Inside an oil-filled transformer tank, the core and coil stand on the floor, located by two bosses, and are tied to the tank at the top. This part is the tank's end of that tie. One stands on the front plate and one on the rear wall, so 2,400 a year.

Measured from the wall that it stands on, it offers an upright face at 50 mm, centred 396 mm above the tank's base. A bracket 50 mm tall and 6 mm thick lies on that face. One M10 x 30 carriage bolt joins them, with a neck 10 mm square and 6 mm long and a head 24 mm across and 5 mm high. The bracket takes up errors sideways and in depth; its slot for this bolt is 19 mm wide and 11 mm tall, with round ends. This part must allow 4 mm up and down.

The bolt is brought in from above once the core stands in the tank, and only its nut can be reached with a spanner. Over each brace a stiffening belt runs along the wall. It stands 25 mm off the wall, and its lower edge is 463 mm above the tank's base. The core and coil weigh about 200 kg by estimate. Allow 1 g in transport, half of it at the top: 1 kN on one brace.

The part has to hold a face 50 mm off the wall, let a bolt in behind it and stop that bolt from turning. A U of 4 mm S235, laser-cut and bent, does this with no added pieces. Its two legs stand on the wall and its top is open. Behind the face 46 mm stay free, and the bolt with its head is 35 mm long. The belt covers 25 mm of that room, so the bolt can't drop straight in: it is held level, passed over the brace's top and lowered behind the face. The brace's top is at 396 + 35 = 431 mm, which leaves 32 mm under the belt for the 24 mm head.

The slot is 11 mm wide and 19 mm tall. Its sides hold the 10 mm square neck while the nut is tightened, and its height gives the 4 mm of travel each way. The brace is 70 mm tall, so the 50 mm bracket stays seated over its full height.

The neck is 2 mm longer than the face is thick, and so it reaches into the bracket's slot. The round ends there stop its corners after 1.3 mm each way, which is too little for the sideways errors. The bracket's designer is therefore asked to give its slot square ends with 1 mm corners, like this one's, before the parts are made; at the same 19 x 11 mm it then gives over 4 mm each way. The brace itself needs no change for this.

Taken as a simple beam between the legs, the face sees 1,000 x 76 / 4 = 19,000 N·mm. Beside the slot its modulus is 51 x 4² / 6 = 136 mm³, which gives 140 MPa against a yield of 235 MPa.

The part in build123d (millimetres):

```python
"""Slotted brace. y = 0 is the wall that it stands on; z = 0 is the slot's middle, 396 mm above the tank's base."""

from build123d import *

M10_CLEAR = 11
STAY_T = 4
STAY_D = 50
STAY_W = 80
STAY_H = 70
STAY_SLOT = 19


def strip(path, thickness, radius):
    """The section of bent sheet round its middle line, with the inner radius at each corner."""
    points = [Vector(*p) for p in path]
    ways = [(b - a).normalized() for a, b in zip(points, points[1:])]
    normals = [Vector(-w.Y, w.X) for w in ways]
    mitres = [normals[0], *((a + b) / (1 + a.dot(b)) for a, b in zip(normals, normals[1:])), normals[-1]]
    left, right = ([p + m * side * thickness / 2 for p, m in zip(points, mitres)] for side in (1, -1))
    with BuildSketch() as section:
        Polygon(*right, *left[::-1], align=None)
        for k in range(1, len(points) - 1):
            inner, outer = (left[k], right[k]) if ways[k - 1].cross(ways[k]).Z > 0 else (right[k], left[k])
            fillet(section.vertices().sort_by_distance(outer)[0], radius + thickness)
            fillet(section.vertices().sort_by_distance(inner)[0], radius)
    return section.sketch


def channel(width, depth, thickness, radius):
    """A bent U with its legs on y = 0 and its back at y = depth."""
    x, y = (width - thickness) / 2, depth - thickness / 2
    return strip([(-x, 0), (-x, y), (x, y), (x, 0)], thickness, radius)


with BuildPart() as brace:
    extrude(channel(STAY_W, STAY_D, STAY_T, STAY_T), STAY_H / 2, both=True)
    with BuildSketch(Plane.XZ):
        RectangleRounded(M10_CLEAR, STAY_SLOT, 1)
    extrude(amount=-STAY_D, mode=Mode.SUBTRACT)

result = brace.part
```
